Needed: the link by which a servo rocks a rover's turret ±20°.

- Datum: the turret's roll axis, seen from the front. The servo's axis is parallel to it, 75 mm lower and 50 mm to one side.
- Servo arm: 2.5 mm thick, with a 3.1 mm hole 22 mm from the servo's axis.
- Turret beam: 12 mm thick, with a 3.2 mm hole 28 mm from the roll axis, on the servo's side and level with that axis at mid-travel.
- The front faces of arm and beam lie in one plane.
- A fixed deck edge stands 7.3 mm in front of that plane, and the link passes behind it.
- At mid-travel the arm should lie roughly level, so that the motion is even both ways.
- Load: up to 105 N push or pull, with the servo stalled at the end of travel.
- It must come off with hand tools. For that, the turret unscrews from the beam and lifts off, the beam then slides back on its pivot, and the servo unscrews and slides back up to 8 mm. One a year.

Ball joints would add depth where only 7.3 mm is free. A 3 mm C45 rod with both ends bent at right angles through the holes needs no joints at all.

The holes are 72 mm apart along the rod, which puts the arm nearly level and the rod nearly upright at mid-travel. The rod's centreline runs 4.7 mm in front of the arm. With a 4.5 mm bend radius, the curve ends 0.2 mm before the hole, so only straight rod turns in it. The front of the rod is then at 6.2 mm, 1.1 mm from the deck edge.

That offset bends the rod: 105 N × 6 mm over 2.65 mm³ gives about 240 MPa. On the inside of the bends the curve raises this by a third, and the pull itself adds 15 MPa: about 330 MPa. Normalised C45 yields at 340 MPa, so this is acceptable for a stall, with little to spare. The ends reach 7.5 mm back through the arm and 17 mm through the beam, enough for each thickness, a lock nut and 1 mm over. Both tips are threaded M3.

The deck edge leaves no room to draw the rod forward out of its holes. With both nuts off, the servo slides back 7.5 mm and the beam 17 mm, and the rod is free.

The part in FreeCAD (millimetres):

```python
"""Roll rod. The origin is the middle of the arm's hole, in the front plane of arm and beam; x runs to the beam's hole, z to the front."""

import math

import FreeCAD as App
import Part
from FreeCAD import Vector

M3_LOCK_NUT = 4
ARM_T = 2.5
HANGER_T = 12
ROLL_ROD = 72
ROD_D = 3
ROD_BEND = 4.5
ROD_LIFT = 4.7
ROD_END, ROLL_ROD_END = (t + M3_LOCK_NUT + 1 for t in (ARM_T, HANGER_T))  # through arm and beam
length = ROLL_ROD
far_end = ROLL_ROD_END

bend_z = ROD_LIFT - ROD_BEND
side = ROD_BEND * (1 - math.cos(math.radians(45)))
a = Vector(0, 0, bend_z)
b = Vector(ROD_BEND, 0, ROD_LIFT)
c = Vector(length - ROD_BEND, 0, ROD_LIFT)
d = Vector(length, 0, bend_z)
path = Part.Wire([
    Part.LineSegment(Vector(0, 0, -ROD_END), a).toShape(),
    Part.Arc(a, Vector(side, 0, ROD_LIFT - side), b).toShape(),
    Part.LineSegment(b, c).toShape(),
    Part.Arc(c, Vector(length - side, 0, ROD_LIFT - side), d).toShape(),
    Part.LineSegment(d, Vector(length, 0, -far_end)).toShape(),
])
profile = Part.Wire([Part.makeCircle(ROD_D / 2, Vector(0, 0, -ROD_END))])
rod = path.makePipeShell([profile], True, False)

result = rod
Part.show(result)
```
